Wanted: the frame that seals a fixed barrier in a swivel drive's air chamber, standing on three sides and rubbing on the fourth.

Heights count from the housing joint, distances from the shaft axis. The frame closes the opening between floor (-16.5 mm), roof (+10.5), a back wall at 23 mm that leans in by 2 degrees both ways, and a turning hub of 13.5 mm radius. The hub tapers by 0.6 degrees to both ends, and its last 1.5 mm at each end is a rubber ring.

The barrier holds the frame in a groove about 2.9 mm wide, whose floor lies 1.7 mm inside each of these faces. The frame is stretched over one cheek to get there.

It faces 8 bar from either side, on greased surfaces, while the hub swings 184 degrees three times a second each way. Quantity: 10,000 a year.

A closed frame has no ends to leak, and nitrile rubber stretches over the cheek and tolerates grease. It is compression moulded.

The frame is 2 mm wide. On floor, roof and back wall it stands 0.3 mm proud, a squeeze of 15% on a section 2 mm deep. Against the turning hub the squeeze is 0.35 mm. At the hub's ends rubber would rub on rubber, so there the frame only wipes, with 0.1 mm. The hub edge follows the hub's taper to keep the squeeze even.

Chamfers of 0.55 mm on both outer edges leave a land of 0.9 mm, which concentrates the sealing pressure and lowers the drag. The section then fills about 3.7 of the groove's 4.9 mm², three quarters, so the squeezed rubber does not lock solid. The mould's parting line lies beside the land, to keep flash off it.

The model, in build123d:

```python
"""Barrier seal."""

import math
from build123d import *

DRAFT_IN = 2
FRONT_DEPTH, REAR_DEPTH = 10.5, 16.5  # of the air chamber, above and below the housing joint
CHAMBER_H, CHAMBER_MID = (FRONT_DEPTH + REAR_DEPTH) / 2, (FRONT_DEPTH - REAR_DEPTH) / 2  # half its height, and its middle
POCKET_Y = 23
MOULD_DRAFT = 0.6
HUB_R = 13.5
HUB_RING_H = 1.5
SQUEEZE = 0.3
BARRIER_GROOVE_H = 1.7
BARRIER_SEAL_W = 2
BARRIER_LIP = 0.55
HUB_SQUEEZE, RING_SQUEEZE = 0.35, 0.1  # the barrier's seal presses the hub, and only wipes the rubber at its ends


def tan(degrees):
    return math.tan(math.radians(degrees))


def hub_r(z):
    """The hub's radius, z from its middle."""
    return HUB_R - abs(z) * tan(MOULD_DRAFT)


def barrier_loop(inset, hub_side):
    """The opening between floor, roof and the pocket's back wall, inset all round; hub_side: its corners at the hub, from the top."""
    far, top, bottom = POCKET_Y - inset, FRONT_DEPTH - inset, inset - REAR_DEPTH
    with BuildSketch(Plane.YZ) as loop:
        Polygon((hub_side[-1][0], bottom), (far + bottom * tan(DRAFT_IN), bottom), (far, 0), (far - top * tan(DRAFT_IN), top),
                (hub_side[0][0], top), *hub_side[1:-1], align=None)
    return loop.sketch


def barrier_groove():
    return barrier_loop(BARRIER_GROOVE_H, [(HUB_R + BARRIER_GROOVE_H, 0)])


step = CHAMBER_H - HUB_RING_H
half = [(hub_r(step) - RING_SQUEEZE, CHAMBER_H), (hub_r(step) - RING_SQUEEZE, step), (hub_r(step - 1) - HUB_SQUEEZE, step - 1)]
edge = [*half, (HUB_R - HUB_SQUEEZE, 0), *[(r, -z) for r, z in reversed(half)]]
with BuildPart() as seal:
    extrude(barrier_loop(-SQUEEZE, [(r, z + CHAMBER_MID) for r, z in edge]), BARRIER_SEAL_W / 2, both=True)
    chamfer(seal.edges().group_by(Axis.X)[0] + seal.edges().group_by(Axis.X)[-1], BARRIER_LIP)
    extrude(barrier_groove(), BARRIER_SEAL_W, both=True, mode=Mode.SUBTRACT)

result = seal.part
```
